A forklift's carriage climbs between two fixed uprights. This is the right-hand one. Heights are from the floor.

- Two carriage rollers, 88.4 mm in diameter with a 38 mm tread, run in it 405 mm apart. The lower one's centre starts at 125 mm; the upper one's ends at 1,880 mm.
- With the full load off centre toward this side, each roller pushes up to 20 kN, the upper one forward and the lower one back. Small side rollers press outward.
- Cross plates are welded flat to its back at 79–312, 570–700 and 1,480–1,623 mm.
- A 10 mm tie is welded across the backs of both uprights at 1,913–1,955 mm, and a lifting lug to this one's outer side at 1,778–1,955 mm.
- A stop block 30 mm high sits just beyond the rollers at each end of travel, on two M12 screws 44 mm apart.
- A sensor rail is screwed to its front with M6 at 300 and 380 mm, and a small plate with two M6 at 79 mm.
- 150 a year.

Rollers that push both forward and back want a channel with its mouth toward the carriage. I use rolled mast channel in S355, 125 mm deep, 72 mm wide and 18 mm thick. It leaves 89 mm inside, so the rollers have 0.6 mm of play, and the web guides the side rollers.

Above the top cross plate only the tie holds it, to the other, less loaded upright. I leave that help out and count it as free: 20 kN × 257 mm = 5.1 kN m on 137,000 mm³ gives 38 MPa. The flange is loaded more: 20 kN acts 26 mm from the web, about 107 MPa if 90 mm of height shares it.

The length follows from the stops. Their centres lie at 66 and 1,939 mm, so the channel runs from 48 to 1,956 mm. The stops' M12 threads go through the full 18 mm web; the M6 holes in the front flange are 13 mm deep.

It needs only sawing, drilling and tapping, since the rollers run on the rolled faces. Tapping comes after welding.

The part in FreeCAD (millimetres):

```python
"""Right upright."""

import FreeCAD as App
import Part
from FreeCAD import Vector

SIDES = (-1, 1)


def grid(us, vs):
    return [(u, v) for v in vs for u in us]


def both(size, middle=0):
    return middle - size, middle + size


MAST_X, MAST_Y, MAST_Z, MAST_WALL = (336, 408), (40, 165), (48, 1956), 18
LIFT = (-350, 1000)
ROLLER_D = 88.4
ROLLER_Z = (475, 880)
END_STOP, END_STOP_SCREWS = (80, 30, 40), both(22)
END_STOP_Z = [z + travel + way * (ROLLER_D + END_STOP[1]) / 2 for z, travel, way in zip(ROLLER_Z, LIFT, SIDES)]
SENSOR_RAIL_X = 380
SENSOR_RAIL_SCREW_Z = (300, 380)
FOOT_PLATE_AT, FOOT_PLATE_SCREWS = (374, 71), grid(both(24), [8])


def shifted(places, by):
    return [(u + by[0], v + by[1]) for u, v in places]


def block(xs, ys, zs):
    return Part.makeBox(xs[1] - xs[0], ys[1] - ys[0], zs[1] - zs[0], Vector(xs[0], ys[0], zs[0]))


def holes(places, d, depth, plane):
    """Drilled from the plane along its normal."""
    normal = plane.Rotation.multVec(Vector(0, 0, 1))
    return [Part.makeCylinder(d / 2, depth, plane.multVec(Vector(u, v, 0)), normal) for u, v in places]


def at_x(x):
    """Read in (y, z), toward +x."""
    return App.Placement(Vector(x, 0, 0), App.Rotation(Vector(1, 1, 1), 120))


def at_y(y):
    """Read in (x, z), toward -y."""
    return App.Placement(Vector(0, y, 0), App.Rotation(Vector(1, 0, 0), 90))


depth, width = MAST_Y[1] - MAST_Y[0], MAST_X[1] - MAST_X[0]
screws = shifted(FOOT_PLATE_SCREWS, FOOT_PLATE_AT) + grid([SENSOR_RAIL_X], SENSOR_RAIL_SCREW_Z)
channel = block(both(depth / 2), (0, width), MAST_Z)
channel = channel.cut(block(both(depth / 2 - MAST_WALL), (MAST_WALL, width), MAST_Z))
channel = channel.cut(holes(grid(END_STOP_SCREWS, END_STOP_Z), 12, MAST_WALL, at_y(MAST_WALL)))
channel = channel.cut(holes([(MAST_X[1] - x, z) for x, z in screws], 6, 13, at_x(-depth / 2)))

result = channel
Part.show(result)
```
